We need a carrier for a small servo motor inside a robot's forearm. The motor drives a belt, and the carrier must let us tension that belt and then hold the setting.

Datum is the motor's nominal axis, with x pointing away from the driven pulley, 105 mm off. The forearm has a milled seat, 54 mm along x and 70 mm across, round an opening for the motor. M3 threads stand in it at (±16, ±28). The motor comes up from below. It has a 40 mm square flange, a 30 mm pilot 2.5 mm high, and plain holes for M3 on a 46 mm circle. Its pulley begins 4 mm above the seat and is 27 mm across; the belt's two runs leave toward -x.

The belt pulls the shaft with up to 120 N. Allow ±2 mm of adjustment. The place is closed and dry. 400 a year.

The job is a flat plate that slides and then clamps, so I laser-cut it from 3 mm mild steel, tap it and zinc plate it. Three millimetres stay 1 mm below the pulley and give the motor's M3 screws six turns of thread.

The plate is 48 x 67 mm. With ±2 mm of travel it needs 52 mm of the 54 mm seat. A 30.3 mm hole centres the motor by its pilot. Four 3.4 mm slots with 4 mm of travel lie over the forearm's threads, beside the belt, where a key reaches them with the belt on.

Washers must bridge the slots, because bare M3 heads would bear on little more than the edges. At 1 kN a screw and a friction of 0.15 the four hold 4 × 1000 × 0.15 = 600 N, five times the belt's pull.

One more M3 thread takes an eye screw. A spring balance hooked to it and pulled toward +x sets the tension before the screws are tightened. This thread is at (19.5, 0), on the side away from the driven pulley: from (-19.5, 0) a pull toward +x runs into the motor's pulley, and a pull toward -x slackens the belt. The plate also fits turned half round, so it must go in with this thread away from the driven pulley.

The model, in CadQuery:

```python
"""J5 motor plate."""

import cadquery as cq

CLEAR = 3.4
PILOT, CIRCLE, SCREW = 30, 46, 3
SMALL_PLATE = 3
SLOT_TRAVEL, PULL_AT = 4, (19.5, 0)  # J5's eye screw lies away from the driven pulley
J5_PLATE_SLOTS = [(16, 28), (16, -28), (-16, 28), (-16, -28)]  # from the motor

blank = (
    cq.Workplane("XY")
    .rect(48, 67)
    .extrude(SMALL_PLATE)
    .edges("|Z")
    .fillet(8)
)

result = (
    blank
    .faces(">Z")
    .workplane(origin=(0, 0, SMALL_PLATE))
    .hole(PILOT + 0.3)
    .faces(">Z")
    .workplane(origin=(0, 0, SMALL_PLATE))
    .pushPoints(J5_PLATE_SLOTS)
    .slot2D(SLOT_TRAVEL + CLEAR, CLEAR)
    .cutThruAll()
    # motor and eye screw threads
    .faces(">Z")
    .workplane(origin=(0, 0, SMALL_PLATE))
    .polarArray(CIRCLE / 2, 45, 360, 4)
    .hole(SCREW)
    .faces(">Z")
    .workplane(origin=(0, 0, SMALL_PLATE))
    .pushPoints([PULL_AT])
    .hole(SCREW)
)
```
